Two fixed wings turn a glider's sinking and rising into forward motion, each carrying up to 9 N of lift, upward or downward. One part should serve both sides, 40 a year. Its root enters a slot 5.2 mm high and 161 mm long, which runs from 181.8 to 203 mm off the hull axis and is pinched shut by three M4 screws at 195 mm, placed 22.5, 72.5 and 138.5 mm behind the slot's front end. The tip may reach 625 mm from the hull axis. Weed must slide off the leading edge, so sweep it at least 45°; the wing works in sea water and comes off for transport.

Lift acts both ways, so a flat, symmetrical plate does the job, and turned over it fits the other side. I laser-cut it from 5 mm 6061-T6, chamfer its edges, anodise it all over to 25 µm and paint it, all but the 21 mm of root that enter the slot. These are only anodised and greased, as paint of 0.05 to 0.1 mm a side would take up 0.1 to 0.2 mm there. Bare metal would corrode in the wet slot against the stainless screws, as the nylon holder cuts the wing off from the hull's anodes. Half of the anodised layer grows outward, 0.025 mm for both sides, which leaves about 0.17 mm in the slot for the screws to close.

The root is 160 mm long. Outside the slot the leading edge sweeps back at 47.5° to a tip 109 mm long, 565 mm from the hull axis. That uses most of the permitted span and leaves 60 mm for handling. The corners are rounded.

Stress does not govern: 9 N at mid-span, about 180 mm out, gives 1.6 N m on 160 × 5² / 6 = 667 mm³, or 2.4 MPa. Three 4.5 mm holes let the pinching screws also lock the wing in place.

The part in CadQuery (millimetres):

```python
"""Wing. x runs outboard from the root's inner edge, 182 mm off the hull axis; y runs aft from the root's front edge, 0.5 mm behind the slot's front end; z = 0 is mid-thickness."""

import math
import cadquery as cq

HULL_R = 165
WING_RAIL_T = 15
HOLDER_T = 23
HOLDER_X = HULL_R + WING_RAIL_T
WING_T = 5
WING_ROOT_X = HOLDER_X + 2
WING_ROOT_L = 160
WING_SPAN = 565
WING_TIP_L = 109
WING_SWEEP = 47.5
WING_SCREWS = [(13, y) for y in (22, 72, 138)]
CLEAR = {3: 3.4, 4: 4.5, 5: 5.5, 6: 6.6, 8: 9}


def tan(angle):
    return math.tan(math.radians(angle))


def make_wing():
    tab, span = HOLDER_X + HOLDER_T - WING_ROOT_X, WING_SPAN - WING_ROOT_X
    tip = (span - tab + 4) * tan(WING_SWEEP)
    points = [(0, 0, 1), (tab - 4, 0, 3), (span, tip, 4), (span, tip + WING_TIP_L, 2), (tab + 1, WING_ROOT_L, 4), (0, WING_ROOT_L, 1)]
    wing = cq.Workplane("XY").polyline([p[:2] for p in points]).close().extrude(WING_T / 2, both=True)
    for x, y, rounding in points:
        wing = wing.edges("|Z").edges(cq.selectors.NearestToPointSelector((x, y, 0))).fillet(rounding)
    return (
        wing.faces(">Z")
        .workplane(origin=(0, 0, 0))
        .pushPoints(WING_SCREWS)
        .hole(CLEAR[4])
    )


result = make_wing()
```
